Design the lid that closes a small servo from below and protects its circuit board. All heights count down from the seam, where it meets a case rim of 40.3 × 20.1 mm. Behind a skirt 0.65 mm wide, the rim has a rebate for lips that runs 0.9 mm up into the case, 30.2 mm long on both sides and 10.2 mm long at the end away from the lead. The board, 35.2 × 16.8 mm, is cut away at its corners to a radius of 2.3 mm round the screws. It has its underside at 2.0, and its parts hang down to 3.2. The motor stands on it, 17 mm across, with its axis 10.25 mm from the lid's middle, away from the lead; its can reaches down to 1.0. Four 2 mm screws on 35.5 × 15.3 pull the lid up; their heads are 3.8 mm across and 1.66 high, and the servo stands on them at 5.3. At one short end a soft grommet for the lead needs a window 5.2 wide and 3.1 high, centred at 0.3, partly in the case above. The air inside reaches about 90 °C. Yearly need: 100,000.

The lid must stay flat under four screws at 90 °C, which suits PA6-GF30. Every feature faces up or down, or opens at the rim, so the mould needs no slide.

The underside lies 4.8 mm below the seam. Each corner is notched up to 3.64 mm, so the screw heads sit in the notches and stand 0.5 mm proud as feet.

The floor is 1.0 mm thick and the side walls start at 1.25 mm. The floor's inner face is at 3.8 mm, which leaves 0.6 mm under the board's parts. Four small ledges stop 0.2 mm under the board and catch it if it is pushed down.

Lips 0.8 mm high locate the lid in the case along both sides and at the far end. The lead's end has none, because the grommet's window takes that place. The lower edges slope in by 20 degrees.

The part in CadQuery (millimetres):

```python
"""Bottom cover.

The part's zero is the middle of its underside, with z upward and the lead's end toward -x; the seam is at z = 4.8.
Names that end in _Z are heights above the floor on which the screw heads stand, 0.5 below the underside.
"""

import math

import cadquery as cq

CASE_L, CASE_W, CORNER_R = 40.3, 20.1, 1.0  # at the seam
DRAFT = 0.5
BASE_Z = 0.5
LOW_SEAM_Z = 5.3
LEAD_IN = 0.3
ROOM_R, BLEND_R = 0.6, 0.35  # upright corners of the rooms, and blends at floors and roots
LIP_H, LIP_SKIRT, LIP_PLAY = 0.8, 0.65, 0.1  # the lips' height, the case's skirt outside them, and the play between
LIP_L = 30
LIP_W = 10
SCREW_HEAD_H = 1.66
SCREW_PITCH_X, SCREW_PITCH_Y = 35.5, 15.3
SCREW_CLEAR_D = 2.2
COLUMN_R = 2.0  # corner columns round the screws
EDGE_R = 0.2
RIB_T = 0.9
BOARD_RIB_X, BOARD_RIB_Y, BOARD_PLAY = -10, 7.4, 0.2
BOTTOM_DRAFT, SLOPE_Z, SLOPE_ANGLE, HEAD_NOTCH_R = 1.5, 2.6, 20, 2.15
BOTTOM_WALL, FLOOR_T = 1.25, 1.0
LEDGE_X, LEDGE_L = (BOARD_RIB_X, 13.2), 1.0
MOTOR_L = 16
MOTOR_FACE_Z = 20.3
BOARD_T = 1.0
BOARD_Z = MOTOR_FACE_Z - MOTOR_L - BOARD_T
LEAD_Z = 5
NOTCH_W = 5.2
NOTCH_H = 3.1
NOTCH_R = 0.4


def drafted(sketch, z, height, angle=DRAFT):
    """A sketch extruded downward from z, its sides leaning in by the draft angle."""
    plane = cq.Plane((0, 0, z), (1, 0, 0), (0, 0, -1))
    return cq.Workplane(plane).placeSketch(sketch).extrude(height, taper=angle)


def outline(inset=0.0):
    """The plan of the case, drawn in by inset."""
    return (
        cq.Sketch()
        .rect(CASE_L - 2 * inset, CASE_W - 2 * inset)
        .vertices()
        .fillet(CORNER_R - inset)
    )


def corner_blocks(radius, height):
    """The four corners of the case, each rounded about its screw."""
    reach = 10
    return (
        cq.Workplane("XY")
        .rarray(SCREW_PITCH_X + reach - 2 * radius, SCREW_PITCH_Y + reach - 2 * radius, 2, 2)
        .rect(reach, reach)
        .extrude(height)
        .edges("|Z")
        .fillet(radius)
    )


def room(length, width, column_r=COLUMN_R, corner_r=ROOM_R):
    """The plan of a room between the four corner columns."""
    reach = 10
    return (
        cq.Sketch()
        .rect(length, width)
        .rarray(SCREW_PITCH_X + reach - 2 * column_r, SCREW_PITCH_Y + reach - 2 * column_r, 2, 2)
        .rect(reach, reach, mode="s")
        .reset()
        .vertices("not (>X or <X or >Y or <Y)")
        .fillet(column_r)
        .reset()
        .vertices(">X or <X or >Y or <Y")
        .fillet(corner_r)
        .reset()
    )


def lip_bar(length, width, x, z):
    """A bar whose ends or sides form the lips of a seam, with a lead-in round its top."""
    return (
        cq.Workplane("XY", origin=(x, 0, z))
        .rect(length, width)
        .extrude(LIP_H - LEAD_IN / 2)
        .faces(">Z")
        .workplane()
        .rect(length, width)
        .workplane(offset=LEAD_IN / 2)
        .rect(length - 2 * LEAD_IN, width - 2 * LEAD_IN)
        .loft(ruled=True)
    )


base = BASE_Z
height, seat = LOW_SEAM_Z - base, SCREW_HEAD_H - base
slope_top = SLOPE_Z - base

cover = drafted(outline(), height, height - slope_top, BOTTOM_DRAFT)
slope_inset = (height - slope_top) * math.tan(math.radians(BOTTOM_DRAFT))
cover = cover.union(drafted(outline(slope_inset), slope_top, slope_top, SLOPE_ANGLE))  # sloping lower edge
cover = cover.edges().filter(lambda e: abs(e.Center().z - slope_top) < 0.01).fillet(0.8)

# notches for the screw heads
cover = cover.cut(corner_blocks(HEAD_NOTCH_R, seat))
cover = cover.edges("<Z").filter(lambda e: e.Length() > LIP_W / 2).fillet(2 * EDGE_R)

# lips
lip_reach = CASE_L / 2 - LIP_SKIRT - LIP_PLAY
lips = lip_bar(LIP_L, CASE_W - 2 * (LIP_SKIRT + LIP_PLAY), 0, height).union(
    lip_bar(lip_reach, LIP_W, lip_reach / 2, height)
)
cover = cover.union(lips)

# room for the board
tray = room(CASE_L - 2 * BOTTOM_WALL, CASE_W - 2 * BOTTOM_WALL)
cover = cover.cut(drafted(tray, height + LIP_H, height + LIP_H - seat - FLOOR_T))
sump = room(
    CASE_L - 2 * BOTTOM_WALL - 0.3,
    CASE_W - 2 * BOTTOM_WALL - 0.3,
    HEAD_NOTCH_R + RIB_T,
    ROOM_R + EDGE_R,
)
cover = cover.cut(
    drafted(sump, seat + FLOOR_T, seat, SLOPE_ANGLE / 2).faces("<Z").edges().fillet(BLEND_R)
)

# ledges under the board
ledges = (
    cq.Workplane("XY", origin=(0, 0, FLOOR_T))
    .pushPoints([(x, side * (BOARD_RIB_Y + 0.85)) for x in LEDGE_X for side in (-1, 1)])
    .rect(LEDGE_L, 1.5)
    .extrude(BOARD_Z - BOARD_PLAY - base - FLOOR_T, taper=1)
)
cover = cover.union(ledges)

screw_hole = cq.Solid.makeCone(SCREW_CLEAR_D / 2, SCREW_CLEAR_D / 2 + 0.08, height)
cover = cover.cut(
    cq.Workplane("XY")
    .rarray(SCREW_PITCH_X, SCREW_PITCH_Y, 2, 2)
    .eachpoint(lambda loc: screw_hole.moved(loc))
)

# the grommet's notch
cover = cover.cut(
    cq.Workplane("YZ", origin=(-CASE_L / 2, 0, LEAD_Z - base))
    .rect(NOTCH_W, NOTCH_H)
    .extrude(2 * BOTTOM_WALL)
    .edges("|X")
    .fillet(NOTCH_R)
)

result = cover
```
